The mast of a telepresence robot has to join its base to the hinge of its head. It leans back by 17 degrees and is in full view.

Heights are measured along the mast, from the floor of the base's socket:
- Socket: bore 41.6 mm, 78 deep, slit and closed by a pinch bolt. A 5 mm pin stands in its front wall at 10 mm and reaches in to a radius of 19.
- The mast must go in and out without loose parts, and stand square to the front by itself.
- Hinge: its shoulder is at 597 mm. Below that a spigot of 38.5 mm reaches 40 mm down, with M4 threads at the back, 23 and 34 mm below the shoulder.
- Two flat leads pass through the inside.
- Lifting load: 220 N straight up, at 431 mm.
- People hold it with bare hands.
- 800 a year.

A drawn or extruded aluminium tube gives a light, straight mast with room for the leads. I choose 42 × 2 mm in 6063-T6, sawn to 597 mm. The lift acts 353 × sin 17° = 103 mm behind the socket's mouth, so the moment is 22.7 N m. On the foot's 2,080 mm³ that makes 11 MPa.

Stock tube is not accurate enough to fit, so only its ends are sized on the lathe. The foot is turned to 41.5 mm over 80 mm and has 0.1 mm of play in the socket until the bolt is tight. The top is bored to 38.6 mm for the spigot, with two 4.5 mm holes at the back.

An L-shaped slot in the foot takes the pin. The pole drops over it and is turned by 22 degrees to the slot's end, which squares the head. The slot is 5.2 mm wide, and its mouth 7.5 mm so that the pin is easy to find. Nothing crosses the bore.

The part in CadQuery (millimetres):

```python
"""Pole. z points up the mast and counts from the hinge's axis, 631 above the socket's floor; the front is -y."""

import math
import cadquery as cq

TUBE_D, TUBE_WALL = 42, 2
TUBE_SEAT_D = 38.6
POLE_FOOT_D = 41.5
POLE_TOP, POLE_FOOT, POLE_SCREWS = 34, 631, (57, 68)
SOCKET_L = 82
SOCKET_FLOOR = 4
BAYONET_AT = 10
BAYONET_SLOT = 5.2
BAYONET_MOUTH = 7.5
BAYONET_TURN = 22
SPIGOT_L = 40


def sin(degrees):
    return math.sin(math.radians(degrees))


TUBE_BORE = TUBE_D - 2 * TUBE_WALL


def turned(*profile):
    """A body of revolution about z, from points (diameter, z)."""
    return (
        cq.Workplane("XZ")
        .polyline([(d / 2, z) for d, z in profile])
        .close()
        .revolve(360, (0, 0, 0), (0, 1, 0))
    )


def tube_seat(end, depth):
    """The corners of a bored end, from its mouth inward; the depth is negative at an upper end."""
    run_out = math.copysign(1, depth)
    return [(TUBE_SEAT_D, end), (TUBE_SEAT_D, end + depth + run_out), (TUBE_BORE, end + depth + 2 * run_out)]


POLE_STEP = SOCKET_L + 2 - SOCKET_FLOOR - POLE_FOOT
BAYONET_X = (POLE_FOOT_D + TUBE_BORE) / 4 * sin(BAYONET_TURN)


def bayonet_slot():
    """Seen from the front, with the pin's place of rest as its origin."""
    r = BAYONET_SLOT / 2
    left, right = BAYONET_X - BAYONET_MOUTH / 2, BAYONET_X + BAYONET_MOUTH / 2
    return (
        cq.Workplane("XZ")
        .moveTo(0, r)
        .lineTo(right - r, r)
        .tangentArcPoint((right, 0), relative=False)
        .lineTo(right, r - 2 * BAYONET_AT)
        .lineTo(left, r - 2 * BAYONET_AT)
        .lineTo(left, -r)
        .lineTo(0, -r)
        .threePointArc((-r, 0), (0, r))
        .close()
        .extrude(TUBE_D)
    )


foot, step = -POLE_FOOT, POLE_STEP
pole = turned(
    (TUBE_BORE, foot),
    (POLE_FOOT_D - 1.4, foot),
    (POLE_FOOT_D, foot + 0.7),
    (POLE_FOOT_D, step),
    (TUBE_D, step + 1),
    (TUBE_D, -POLE_TOP),
    *tube_seat(-POLE_TOP, -SPIGOT_L),
)
screws = (
    cq.Workplane("XZ")
    .pushPoints([(0, -s) for s in POLE_SCREWS])
    .circle(4.5 / 2)
    .extrude(-TUBE_D)
)
pole = pole.cut(screws).cut(bayonet_slot().translate((0, 0, foot + BAYONET_AT)))

result = pole
```
